Two identical flat rings, 59 mm apart, form the faces of a square frame that turns end over end in a casting machine, with about 6 kg hung on its pivots. Four 6.35 mm walls stand between them round the rim, 457.2 mm over their outer faces, each with tab pairs 114.3 mm either side of its middle. Six short panels stand along the opening, their inward faces 368.3 mm apart: one at the middle of each of the two sides square to y, and two, at ±114.3 mm, on each of the sides square to x. Every tab pair is two 10 mm tabs, 26.7 mm apart, with an M3 nut held between them. From the centre, a 10 mm axle passes square through both rings at x = 217, y = −217. Another frame spins inside about the y axis, sweeping 181.4 mm from that axis and reaching 181.8 mm from the centre toward +y. The yearly need is 200.

The spinning frame needs up to 181.8 mm, and the panels' faces lie at 184.15 mm, so the ring's opening is cut flush with the panels. Going further in would use up the 2.35 mm of clearance. The outside is flush with the walls. That leaves a rail 44.45 mm wide.

It is one laser-cut piece of 6.35 mm melamine-faced MDF, so the corners are solid board and the ring itself keeps the frame square. Fourteen joints each get two 10.3 x 6.65 mm openings and a 3.4 mm screw hole. Because walls and panels are flush with the edges, the openings break through as notches, and the screws' grip holds the boards sideways. Between an outer and an inner notch, 31 mm of rail remains.

The axle's hole is 10.3 mm, with 6.4 mm of board left to each outer edge. Both rings are the same piece, set the same way round, so the two holes line up.

The model, in build123d:

```python
"""Outer ring."""

from build123d import *

T = 6.35
PLAY = 0.3
TAB_W, TAB_PITCH = 10, 26.7
CLEAR = {3: 3.4, 4: 4.5, 6: 6.6, 8: 8.2}
OUTER_SIZE = 457.2
RAIL = 44.45
OUTER_JOINT, INNER_JOINT = 114.3, 63.5
BELT_PLANE = 235
IDLER_PITCH = 36
IDLER_XY = BELT_PLANE - IDLER_PITCH / 2
IDLER_BODY_D = 10
INNER_RAIL = RAIL - PLAY  # for the inner frame's ring; not used here


def spot(x, y, turn=0):
    """A joint's place on a board; its own y points out of the edge."""
    return Location((x, y), turn)


def sides(distance, along, turns=(0, 90, 180, 270)):
    """Joints on the sides of a square."""
    return [spot(0, 0, turn) * spot(x, distance) for turn in turns for x in along]


def mortises(places):
    """The two openings for a pair of tabs, and the screw hole between them."""
    with Locations(*places):
        with GridLocations(TAB_PITCH, 0, 2, 1):
            Rectangle(TAB_W + PLAY, T + PLAY, mode=Mode.SUBTRACT)
        Circle(CLEAR[3] / 2, mode=Mode.SUBTRACT)


def holes(diameter, *points):
    with Locations(*(points or [(0, 0)])):
        Circle(diameter / 2, mode=Mode.SUBTRACT)


def ring_joints(size):
    along, rail = (OUTER_JOINT, RAIL) if size == OUTER_SIZE else (INNER_JOINT, INNER_RAIL)
    rim, opening = (size - T) / 2, rail - (size + T) / 2
    if size == OUTER_SIZE:
        return sides(rim, (-along, along)) + sides(opening, (-along, along), (90, 270)) + sides(opening, (0,), (0, 180))
    return sides(rim, (-along, along)) + sides(opening, (0,))


def ring_outline(size, rail):
    Rectangle(size, size)
    Rectangle(size - 2 * rail, size - 2 * rail, mode=Mode.SUBTRACT)
    mortises(ring_joints(size))


with BuildPart() as ring:
    with BuildSketch():
        ring_outline(OUTER_SIZE, RAIL)
        holes(IDLER_BODY_D + PLAY, (IDLER_XY, -IDLER_XY))
    extrude(amount=T)

result = ring.part
```
